The roofer steers our seam welder by a hinged bar on top of its front tower. Design the base that ties the bar's upright to the tower.

Take the upright's axis on the tower's flat aluminium top as the datum. Two M5 threads lie 21.5 mm to its left and right. The painted hood begins 12.8 mm behind it and 31 mm to its right, and the tower's edges are 27.5 mm to its left and 20 mm ahead.

The upright is a stainless tube, 22 mm outside and 24.4 mm at its foot, with a 16 mm bore that is closed at the top by a welded-in hinge piece. The hinge's axis is 48 mm above the tower, and the tube starts 40 mm below that axis.

The worst load is 50 N forward at the grip, 226 mm above the tower. It lives outdoors, and we need 1,000 a year.

50 N × 226 mm makes 11.3 N m, tipping the foot over its front edge. The part is a plate of 304, milled from flat bar, because the stainless upright is welded to it.

- **Depth.** 25 mm, nearly all the room before the hood. The front edge lies 12.5 mm from the screws, so they hold 11,300 / 12.5 = 904 N, or about 450 N each.
- **Thickness.** 8 mm, which brings the tube's foot to its height. Between screw and tube it sees 450 N × 10.5 mm on 267 mm³, about 18 MPa. Stiffness matters more: a lift of 0.05 mm at the screws would show as 0.9 mm at the grip.
- **Length.** 55 mm, with 5.5 mm holes at 21.5 mm from the middle. The screw heads clear the weld by 5 mm.
- **Vent.** A 5 mm hole in the middle lets hot gas out of the closed tube, which would otherwise blow through the last weld.

The upper edges are chamfered only 0.2 mm, which takes off the burr and leaves a flat 24.6 mm deep for a tube that is 24.4 mm at its foot. A chamfer of 0.8 mm would leave 23.4 mm, and the tube would overhang it by 0.5 mm at front and back, where the weld is loaded most.

The part in build123d (millimetres):

```python
"""Bar foot."""

from build123d import *

RIGHT = (1, 0, 0)
UP = (0, 0, 1)
CUT = Mode.SUBTRACT
CENTRE = [Location()]
CLEAR = {2: 2.4, 3: 3.4, 4: 4.5, 5: 5.5, 6: 6.6, 8: 9}  # ISO 273 clearance holes
FOOT_EDGE = 0.2  # small, so that the upright's whole foot stands on the flat


def seat(point, out=UP, across=None):
    """A place whose z axis points out of the face that a fastener or a round piece sits on."""
    return Location(Plane(origin=point, x_dir=across or (UP if abs(out[0]) > 0.9 else RIGHT), z_dir=out))


TOWER_Z = 209
HINGE_AT = (86.5, 270, 257)
FOOT_T = 8
BAR_FOOT = (55, 25)
FOOT_SCREWS = [seat((HINGE_AT[0] + side * 21.5, HINGE_AT[1], TOWER_Z + FOOT_T)) for side in (-1, 1)]


def level(z):
    return Plane.XY.offset(z)


def rounds(places, d, z0, z1, mode=Mode.ADD):
    """A round boss at each place, from z0 to z1 along the place's axis."""
    with Locations(*places), Locations((0, 0, (z0 + z1) / 2)):
        Cylinder(d / 2, abs(z1 - z0), mode=mode)


def holes(places, d, z0, z1):
    rounds(places, d, z0, z1, CUT)


def pad_top(at, size, z, radius):
    with BuildSketch(level(z)) as top, Locations(at):
        RectangleRounded(*size, radius) if size else Circle(radius)
    return top.sketch


with BuildPart() as foot:
    extrude(pad_top((0, 0), BAR_FOOT, 0, 2), FOOT_T)
    chamfer(foot.edges().group_by(Axis.Z)[-1], FOOT_EDGE)
    holes([(place.position.X - HINGE_AT[0], 0) for place in FOOT_SCREWS], CLEAR[5], 0, FOOT_T)
    holes(CENTRE, 5, 0, FOOT_T)  # vent

result = foot.part
```
